- Carries one finger of an artificial hand and guides the nut that closes it.
- Datum: finger pivot; p toward the palm, f toward the fingertip.
- Finger: fork 10 wide, on a 3 mm pin in two bushes 4.5 across and 3 long. A rod 2 thick hangs on a 2.5 mm pin at p -5.5, f 5.5.
- Nut: 6.95 across, axis at p 4.5, stroke 23.7 down to f -41; its lug, 2.5 thick, points to the palm.
- Drive housing: face at f -42, with a recess 8.55 across and 1.1 deep on the nut's axis, and two M2 screws at p 0, 5.5 to either side. A 12 mm motor stands at p -6.1.
- Chassis: plate from p -12.6 to -15.6, thickened at its top to a bar that reaches to p -5.1 and up to f -6.5; slot through the bar 12.4 wide and open at the top, M2.5 threads at f -17.5 and -24.
- Loads: 245 N on the finger, 24 mm in front of the pivot; the screw pushes the housing off with 198 N.
- 1,000 a year.

Pivot and nut guide belong in one piece, so that the drive's force closes inside it and their distance can't shift. I mill it from 7075-T6, 9.6 mm wide, so that the fork turns freely round it.

The nut slides in a reamed 7 mm bore, and its lug runs in a 2.6 mm slot that keeps it from turning. Behind the bore only 0.8 mm of wall is left, because the motor stands there.

The block hooks over the chassis: shoulders 12.3 mm wide fill the slot, and a tail 5.4 mm thick is screwed on from behind. I estimate 245 MPa at its upper screw with 245 N on the finger, about half the yield stress; this is to be tested.

The foot reaches 4 mm behind the housing's two screws, on both sides of the motor. The screw pushes 4.5 mm in front of them, so each bears 198 x 8.5 / 4 / 2 = 210 N. A spigot centres the housing.

The model, in build123d:

```python
"""Knuckle block. Knuckle pivot, rod anchor and nut guide in one; its tail hooks over the chassis.

The origin is the finger pivot. u is the brief's p, w is its f, and v runs across the finger: X = v, Y = -u, Z = w.
"""

import math
from collections import namedtuple
from build123d import *

ROD_ANCHOR = (-5.5, 5.5)
PIN = 2.5
PRESS = 0.02
BUSH_D = 4.5
ROD_SLOT = 2.2
GEAR_MODULE = 0.4
PINION_TEETH = 18
WHEEL_TEETH = 35
SCREW_U = 4.5
MOTOR_U = SCREW_U - GEAR_MODULE * (PINION_TEETH + WHEEL_TEETH) / 2
FOOT_W, FOOT_T, SPIGOT_D, SPIGOT_L = -42, 5, 8.5, 0.9  # where the guide stands on the housing
HOUSING_WIDE = 14.8
HOUSING_PALM = 9.7
HOUSING_BACK = 6.3
HOUSING_CORNER = 5
HOUSING_SCREW_V, FOOT_HEEL = 5.5, -4  # the foot reaches so far behind the screws, on both sides of the motor: a pushed lead screw prises the housing over these heels
SCREW_TOP = -7.5
GUIDE_D, GUIDE_WIDE, GUIDE_BACK, GUIDE_PALM, GUIDE_SLOT = 7, 9.6, 0.2, 8.5, 2.6
CHASSIS_U, CHASSIS_T = -12.6, 3
CHASSIS_BACK_U = CHASSIS_U - CHASSIS_T
TAIL_U, TAIL_END, TAIL_SCREWS = -21, -27.5, (-17.5, -24)  # 25 kg on one hooked finger bend the tail by 245 MPa at its upper screw, half its yield stress
DECK_W = -6.5
HEAD_UNDER = -10.5
SHOULDER_WIDE = 12.3
BAR_U = -5.1
HUB, ROD_SLOT_FLOOR = 4.6, 0.1
KNUCKLE_BACK, KNUCKLE_ROUND, ROUND_PILOT, ROUND_RUN = ((TAIL_U, -8), (-7.5, 13.5)), 2, 0.5, (6.5, 28)  # its edges are rounded along ROUND_RUN
KNUCKLE_OUTLINE = [(GUIDE_PALM, FOOT_W + 1), (GUIDE_PALM, -5, 1), (HUB, -5, 2), (HUB, 2.2, HUB), (*KNUCKLE_BACK[1], 2.5), (*KNUCKLE_BACK[0], 10), (TAIL_U, TAIL_END, 1),
                   (CHASSIS_BACK_U, TAIL_END), (CHASSIS_BACK_U, HEAD_UNDER, 1.6), (GUIDE_BACK, HEAD_UNDER, 2), (GUIDE_BACK, FOOT_W + 1)]
BUTTON_THREAD = 12
BUTTON_PITCH = 0.75
PITCH = {1.6: 0.35, 2: 0.4, 2.5: 0.45, 3: 0.5, 4: 0.7, 10: 1.5, BUTTON_THREAD: BUTTON_PITCH}
SUNK = 2.24  # head of a countersunk screw, in diameters
SIDE = Plane((0, 0, 0), x_dir=(0, -1, 0), z_dir=(-1, 0, 0))  # sketches in (u, w)
PLAN = Plane((0, 0, 0), x_dir=(0, -1, 0), z_dir=(0, 0, 1))  # sketches in (u, v)
FOOTED = (Align.CENTER, Align.CENTER, Align.MIN)
HUNG = (Align.CENTER, Align.CENTER, Align.MAX)
NX = (-1, 0, 0)
NY = (0, -1, 0)
PZ = (0, 0, 1)


def at(u, w, v=0):
    return Vector(v, -u, w)


def outline(corners):
    """A flat face through corners (x, y) or (x, y, radius)."""
    points, ends = [Vector(*c[:2]) for c in corners], []
    for k, corner in enumerate(corners):
        p = points[k]
        a, b = (points[k - 1] - p).normalized(), (points[(k + 1) % len(points)] - p).normalized()
        radius, half = corner[2] if len(corner) > 2 else 0, math.radians(a.get_angle(b)) / 2
        run = radius / math.tan(half)
        ends.append((p + a * run, p + (a + b).normalized() * (radius / math.sin(half) - radius) if radius else None, p + b * run))
    edges = []
    for (start, middle, end), following in zip(ends, ends[1:] + ends[:1]):
        if middle is not None:
            edges.append(Edge.make_three_point_arc(start, middle, end))
        if (following[0] - end).length > 1e-6:
            edges.append(Edge.make_line(end, following[0]))
    face = Face(Wire(edges))
    return face if face.normal_at().Z > 0 else -face


def spun(profile):
    """A solid of revolution about Z through (radius, z)."""
    return Solid.revolve(Face(Wire.make_polygon([(r, 0, z) for r, z in profile])), 360, Axis.Z)


def toward(point, way):
    """The place at a point whose Z looks that way."""
    return Plane(Vector(point), z_dir=Vector(way)).location


Bore = namedtuple("Bore", "kind at way d depth lead blind point", defaults=(0, False, 0.18))


def pilot_of(bore):
    """Diameter and depth of the drill that goes before a tap or a reamer."""
    if bore.kind == "tap":
        return round(bore.d - PITCH[bore.d], 2), bore.depth + 2 * PITCH[bore.d] * bore.blind
    if bore.kind == "ream":
        return round(math.floor((bore.d - 0.1) * 10 + 1e-6) / 10, 2), bore.depth + 0.6 * bore.blind
    return bore.d, bore.depth


def bores(table):
    """Cuts a table of holes into the part that is being built."""
    for bore in table:
        r, (core, deep) = bore.d / 2, pilot_of(bore)
        profile = [(0, 0), (r + bore.lead, 0), (r, bore.lead)] if bore.lead else [(0, 0), (r, 0)]
        profile.append((r, bore.depth))
        if deep > bore.depth:
            profile += [(core / 2, bore.depth), (core / 2, deep)]
        profile.append((0, deep + bore.point * core * (bore.blind and bore.kind != "flat")))
        add(toward(bore.at, bore.way) * spun(profile), mode=Mode.SUBTRACT)


def sunk(point, way, d, depth):
    """The hole of a countersunk screw."""
    clear = {2: 2.2, 2.5: 2.7, 3: 3.2}[d]
    return Bore("drill", point, way, clear, depth, (SUNK * d - clear) / 2)


def across(point, kind, d, half, lead=0):
    """A hole right through a piece that is 2 x half wide, at (u, w)."""
    return Bore(kind, at(*point, half), NX, d, 2 * half, lead)


def flexed(point, degrees=0):
    """The place at (u, w), flexed by an angle."""
    return Pos(at(*point)) * Rot(degrees, 0, 0)


def pointing(a, b):
    """The place at a whose w runs to b."""
    return flexed(a, math.degrees(math.atan2(b[0] - a[0], b[1] - a[1])))


def housing_plan(more=0):
    back = MOTOR_U - HOUSING_BACK - more
    half, palm = HOUSING_WIDE / 2 + more, HOUSING_PALM + more
    return outline([(palm, -half, HOUSING_CORNER + more), (palm, half, HOUSING_CORNER + more), (-3, half, 6), (back, 5.2 + more, 5.6 + more), (back, -5.2 - more, 5.6 + more), (-3, -half, 6)])


def guide_bores(top):
    return [Bore("ream", at(SCREW_U, FOOT_W - SPIGOT_L), PZ, GUIDE_D, top + 0.3 - FOOT_W + SPIGOT_L, 0.3, True),
            *[Bore("tap", at(0, FOOT_W, k * HOUSING_SCREW_V), PZ, 2, FOOT_T) for k in (-1, 1)]]


def guide_foot(top):
    """Adds the foot with its spigot, and cuts the nut's bore, the lug's slot and the threads for the housing."""
    with BuildSketch(PLAN.offset(FOOT_W)) as foot:
        add(housing_plan())
        with Locations((FOOT_HEEL, 0)):
            Rectangle(20, 20, align=(Align.MIN, Align.CENTER), mode=Mode.INTERSECT)
        with Locations((MOTOR_U, 0)):
            Circle(GUIDE_BACK - MOTOR_U, mode=Mode.SUBTRACT)
    extrude(foot.sketch, amount=FOOT_T)
    with Locations(at(SCREW_U, FOOT_W)):
        Cylinder(SPIGOT_D / 2, SPIGOT_L, align=HUNG)
    bores(guide_bores(top))
    with Locations(at(SCREW_U + 2, FOOT_W - 2)):  # slot for the nut's lug
        Box(GUIDE_SLOT, 10, 42, align=(Align.CENTER, Align.MAX, Align.MIN), mode=Mode.SUBTRACT)


KNUCKLE_BORES = [across((0, 0), "ream", BUSH_D, GUIDE_WIDE / 2, 0.3), across(ROD_ANCHOR, "ream", PIN - PRESS, GUIDE_WIDE / 2, 0.3)]
ROUND_START, ROUND_END = (pointing(*KNUCKLE_BACK) * Pos(at(-ROUND_PILOT, w)) for w in ROUND_RUN)
TAIL_BORES = [sunk(at(TAIL_U, w), NY, 2.5, CHASSIS_BACK_U - TAIL_U) for w in TAIL_SCREWS]

with BuildPart() as block:
    with BuildSketch(SIDE):
        add(outline(KNUCKLE_OUTLINE))
    extrude(amount=GUIDE_WIDE / 2, both=True)
    with BuildSketch(SIDE):  # shoulders that fill the slot of the chassis bar, and the tail
        add(outline(KNUCKLE_OUTLINE))
        with Locations((BAR_U, DECK_W)):
            Rectangle(20, 30, align=(Align.MAX, Align.MAX), mode=Mode.INTERSECT)
    extrude(amount=SHOULDER_WIDE / 2, both=True)
    with BuildSketch(Plane(ROUND_START)) as rounding:  # the rounded back, which runs out above the shoulders
        Rectangle(GUIDE_WIDE + 2, KNUCKLE_ROUND + ROUND_PILOT, align=(Align.CENTER, Align.MAX))
        with Locations((0, -ROUND_PILOT)):
            RectangleRounded(GUIDE_WIDE, 10, KNUCKLE_ROUND, align=(Align.CENTER, Align.MAX), mode=Mode.SUBTRACT)
    extrude(rounding.sketch, amount=ROUND_RUN[1] - ROUND_RUN[0], mode=Mode.SUBTRACT)
    revolve(rounding.sketch, ROUND_START.x_axis, 100, mode=Mode.SUBTRACT)
    guide_foot(SCREW_TOP)
    with Locations((0, 0, ROD_SLOT_FLOOR)):
        Box(ROD_SLOT, 50, 20, align=FOOTED, mode=Mode.SUBTRACT)
    bores(KNUCKLE_BORES + TAIL_BORES)

result = block.part
```
